- Turns dusty air from an upright pipe into a dust bag; 100,000 a year.
- Datum: where the two air paths cross, z up; the bag lies toward -y.
- Pipe: outside 30.9 mm at z -30, narrowing to 30.5 mm at its end, z -18. Two ribs on it form a stop at z -30.
- Bag: a card 2.5 mm thick, its near face at y -24, with a 29.6 mm hole.
- The tower's lid closes at z 30.5.
- The owner lifts bag and elbow off together, then pulls them apart, without tools or clamps.
- With a full bag the pressure inside can exceed that outside by 18 kPa.
- Fine dust and pet hair must not leak or snag.

Both joints must seal yet part by hand, so the elbow itself is the seal: a soft TPE of 90 Shore A, firm enough to keep its shape. It can be injection moulded, with one slide for the mouth.

The foot's bore is 30.5 mm and tapers 1° with the pipe, about 0.4 mm tighter all the way. It grips over 12 mm, and the ribs set its height. The wall there is about 2.4 mm.

The mouth is 36 mm long and about 30.5 mm across at the card, 0.9 mm over the hole. It passes 9.5 mm beyond the card, so dust lands inside the bag. Its bore widens from 25.7 to 27 mm toward the bag, with no step along it for hair to catch on. The closed top ends at z 17, 13.5 mm under the lid.

A full bag lifts the elbow with 0.018 x 731 mm² = 13 N. Whether the grip holds that and still comes off easily is to be tested.

CAD program (build123d, mm):

```python
"""Bag elbow. About the crossing of its two bores; its mouth points to -y. Of 90 Shore A and 0.4 tight, it seals on the riser and comes off by hand."""

from build123d import *

DRAFT = 0.6
FULL_DRAFT = 1.2
RISER_D = 32


def disc(d, at=(0, 0), bore=0):
    with BuildSketch(mode=Mode.PRIVATE) as sketch:
        with Locations(tuple(at)):
            Circle(d / 2)
            if bore:
                Circle(bore / 2, mode=Mode.SUBTRACT)
    return sketch.face()


def prism(face, start, end, draft=DRAFT, plane=Plane.XY):
    """The face drawn along the plane's normal from start to end, narrowing by the draft on its way."""
    solid = Solid.extrude(face.moved(Pos(0, 0, start)), (0, 0, end - start))
    if draft:
        walls = [f for f in solid.faces() if abs(f.normal_at().Z) < 0.01]
        solid = solid.draft(walls, Plane((0, 0, start), z_dir=(0, 0, end - start)), draft)
    return solid.moved(plane.location)


def pad(faces, start, end, draft=DRAFT, plane=Plane.XY, mode=Mode.ADD):
    """Extrudes sketches from their root, with draft."""
    add([prism(f, start, end, draft, plane) for f in (faces if isinstance(faces, list) else [faces])], mode=mode)


def pocket(faces, mouth, bottom, draft=DRAFT, plane=Plane.XY):
    pad(faces, mouth, bottom, draft, plane, Mode.SUBTRACT)


ALONG_Y = Plane.XZ
ELBOW_END, ELBOW_FOOT = 36, -30


def elbow_bore():
    return prism(disc(RISER_D - 5), ELBOW_END, 0, 1, ALONG_Y)


with BuildPart() as part:
    pad(disc(RISER_D + 3.4), ELBOW_FOOT, 17, FULL_DRAFT)
    pad(disc(RISER_D - 0.6), 0, ELBOW_END, 1, ALONG_Y)
    pocket(disc(RISER_D - 1.5), ELBOW_FOOT, 15, 1)
    add(elbow_bore(), mode=Mode.SUBTRACT)

result = part.part
```
